- Two thin bronze jaws hold a fuse holder's round cap from both sides, outdoors. This part presses both jaws inward.
- Datum: the vertical end face of a steel arm, on its centre line. Two M4 screws pass through it at the same height, 6.5 mm each side of centre.
- A copper strap, 30 mm wide and 4 mm thick, is clamped over this part by the same screws.
- The jaws' outer faces are 32 mm apart where they need support, 61 mm out from the datum face.
- Each jaw springs out by up to 3 mm as the cap passes.
- Keep the force to a few newtons a side: a blown holder must slip out by its own weight.
- 2,400 a year.

Both jaws need the same light push, and the two screws are already there, so a single U of spring strip serves both sides. It is stainless 301, 0.8 mm thick and 16 mm wide, laser-cut and formed on a multi-slide. Its legs are closed in a little, so that they press from the start. With their inner faces 32 mm apart at the jaws, they would only touch them. The free legs therefore stand 31 mm apart there, 0.5 mm closer in on each side, for about 0.8 N a side at rest.

The legs stand 39 mm apart at the root, which lets the bends, 3.2 mm inside, pass the edges of the 30 mm strap. They then run straight and slightly inward to the jaws, and touch them only near their tips.

As a 62 mm cantilever, each leg has a rate of about 1.6 N/mm, so 3 mm of travel adds about 5 N, which makes just under 6 N with the legs closed in to 31 mm. The stress from that travel is about 180 MPa, or 210 MPa with the closing-in, far below what spring-hard strip stands. Two 4.5 mm holes take the screws.

The model, in build123d:

```python
"""Jaw spring, drawn on its side: x runs out from the arm's end face, z runs across the arm, and y is upright."""

from math import cos, radians
from build123d import *

CLEAR = {4: 4.5, 6: 6.6, 8: 9}  # ISO 273, medium
TUBE_X = 303
CAP_D = 30
LEG_X = 242
STRAP_T = 4
JAW_T = 0.8
JAW_VEE = 15
JAW_SCREW_Y = 6.5
BACK_T, BACK_W, BACK_R, BITE = 0.8, 16, 3.2, 0.2
BACK_PRESET = 0.5  # each free leg stands this much closer in at its tip, and so presses from the start
JAW_X = LEG_X + BACK_T + STRAP_T
SIDES = -1, 1
VEE = Vector(TUBE_X - JAW_X, (CAP_D / 2 + JAW_T / 2 - BITE) / cos(radians(JAW_VEE)))
BACK_TIP = TUBE_X - LEG_X + 1, VEE.Y + (JAW_T + BACK_T) / 2 - BITE - BACK_PRESET
BACK_PATH = [(BACK_TIP[0], -BACK_TIP[1]), (BACK_T / 2, -19.5), (BACK_T / 2, 19.5), BACK_TIP]


def strip(path, thick, width, radii, plane=Plane.XZ):
    """Sheet bent along a centre line, with one inside radius for each corner."""
    with BuildPart() as sheet:
        with BuildSketch(plane):
            with BuildLine():
                FilletPolyline(path, radius=[r + thick / 2 for r in radii])
            trace(line_width=thick)
        extrude(amount=width / 2, both=True)
    return sheet.part


with BuildPart() as spring:
    add(strip(BACK_PATH, BACK_T, BACK_W, [BACK_R] * 2))
    with Locations(Plane.YZ), Locations([(0, s * JAW_SCREW_Y) for s in SIDES]):
        Hole(CLEAR[4] / 2, BACK_T)

result = spring.part
```
